- Carries a driven wheel of a field robot on its shaft.
- Datum: the outer face of the outer wheel bearing's inner ring; distances run outward.
- Shaft: 20 mm, with a 6 x 6 x 18 parallel key centred at 19. A nut on a 30 mm washer clamps at 32.
- Seal: a 30 x 47 x 7 lip seal stands at 1.5 to 8.5 in a fixed housing that ends at 9.
- Wheel: rim 4 mm thick, seated at 23, centre hole 58.3 mm, held by four M8 x 16 bolts on an 80 mm circle.
- Torque 50 N m at peak, both ways. Wheel load 800 N in jolts.
- Sand, mud and water.
- Needed: 40 a year.

The key decides the material. At 50 N m it pushes with 5,000 N on about 12 x 2.5 mm of keyway, some 167 MPa, and it reverses with every start and stop. C45 takes that with room to spare. The seal's lip also runs directly on this part, and sand under a lip would soon groove aluminium. It would groove plain C45 too, only later: that has about 200 HB, and a lip in sand wants about 55 HRC. So I have the 30 mm land induction-hardened to 55 HRC from 1.5 to 9, 0.5 to 1 mm deep. The hardening comes before the broaching, because the keyway's corners leave only 1.9 mm of wall there. The land is ground last, without a lead.

I turn it from bar in one piece, 32 mm long, so the nut clamps it against the bearing. The inner sleeve is 30 mm for the seal. The 100 mm flange starts at 11 mm, 2 mm clear of the housing, and is 12 mm thick, so it takes all the thread that a 16 mm bolt leaves beyond the 4 mm rim. A 58 mm pilot centres the wheel, so the bolts only clamp.

The keyway runs the full length because a broach has to pass through. The four M8 threads are tapped in the flange, which saves nuts behind it.

The part in build123d (millimetres):

```python
"""Rear hub. z runs outward along the axle from the frame's outer face; the brief's datum is at z = 60."""

import math
from build123d import *

TRACK = 578
HUB_Y = 204  # from the robot's middle to the outer face of its rear frame, where z = 0
WHEEL_OUT = TRACK / 2 - HUB_Y
RIM_T = 2
RIM_PILOT = 58
WHEEL_PCD = 80
FLANGE_D, FLANGE_T = 100, 12
FLANGE_OUT = WHEEL_OUT - RIM_T
BEARING_ID = 20
BEARING_W = 14
BEARING_GAP = 24
REAR_BEARING = 8
HUB_END = 92
HUB_KEY = (6, 18, 79)
X, Y, Z = Vector(1, 0, 0), Vector(0, 1, 0), Vector(0, 0, 1)
CUT = Mode.SUBTRACT


def at(x=0, y=0, z=0, up=Z, across=None):
    """A place whose own z points along up."""
    return Location(Plane((x, y, z), x_dir=across or (Y if abs(up.X) > 0.9 else X), z_dir=up))


def ring_of(pcd, count=4, start=45):
    return [(pcd / 2 * math.cos(a), pcd / 2 * math.sin(a)) for a in (math.radians(start + k * 360 / count) for k in range(count))]


def outline(corners, plane=Plane.XY):
    """A sketch through corners (u, v) or (u, v, radius)."""
    with BuildSketch(plane) as sketch:
        Polygon(*[c[:2] for c in corners], align=None)
        for c in corners:
            if len(c) > 2:
                fillet(sketch.vertices().sort_by_distance((*c[:2], 0))[0], c[2])
    return sketch.sketch


def turned(corners):
    """The half section of a round piece, through corners (diameter, z)."""
    return outline([(c[0] / 2, *c[1:]) for c in corners], Plane.XZ)


def block(xs, ys, zs, r=0, mode=Mode.ADD):
    """A box between limits, with upright edges of radius r."""
    corners = [(xs[i], ys[j], *([r] if r else [])) for i, j in ((0, 0), (1, 0), (1, 1), (0, 1))]
    extrude(outline(corners, Plane.XY.offset(zs[0])), zs[1] - zs[0], mode=mode)


def holes(d, depth, *places):
    """A hole down from each place."""
    with Locations(*places):
        Cylinder(d / 2, depth, align=(Align.CENTER, Align.CENTER, Align.MAX), mode=CUT)


def spots(points, z):
    return [at(x, y, z) for x, y in points]


def key_depth(width):
    return width / 2 + 0.5


def keyway_top(width, shaft):
    return shaft / 2 - key_depth(width) + width + 0.3


def around(size, middle=0):
    return middle - size / 2, middle + size / 2


REAR_SEATS = (REAR_BEARING, REAR_BEARING + BEARING_W + BEARING_GAP)
SEAL_D = 30  # induction-hardened to 55 HRC from z = 61.5 to 69, before broaching; ground last, without a lead


def wheel_flange(inner, end):
    """The flange and pilot that take a wheel, from diameter inner behind it to the pilot's end."""
    back = FLANGE_OUT - FLANGE_T
    return [(inner, back), (FLANGE_D - 2, back), (FLANGE_D, back + 1), (FLANGE_D, FLANGE_OUT - 0.5), (FLANGE_D - 1, FLANGE_OUT),
            (RIM_PILOT, FLANGE_OUT), (RIM_PILOT, end - 1), (RIM_PILOT - 2, end)]


start, bore = REAR_SEATS[1] + BEARING_W, BEARING_ID + 0.03
with BuildPart() as piece:
    revolve(turned([(bore + 1, start), (SEAL_D - 2, start), (SEAL_D, start + 1.5), *wheel_flange(SEAL_D, HUB_END), (bore + 1, HUB_END),
                    (bore, HUB_END - 0.5), (bore, start + 0.5)]), Axis.Z)
    block((0, keyway_top(HUB_KEY[0], BEARING_ID)), around(HUB_KEY[0]), (start, HUB_END), mode=CUT)
    holes(8, FLANGE_T, *spots(ring_of(WHEEL_PCD), FLANGE_OUT))

result = piece.part
```
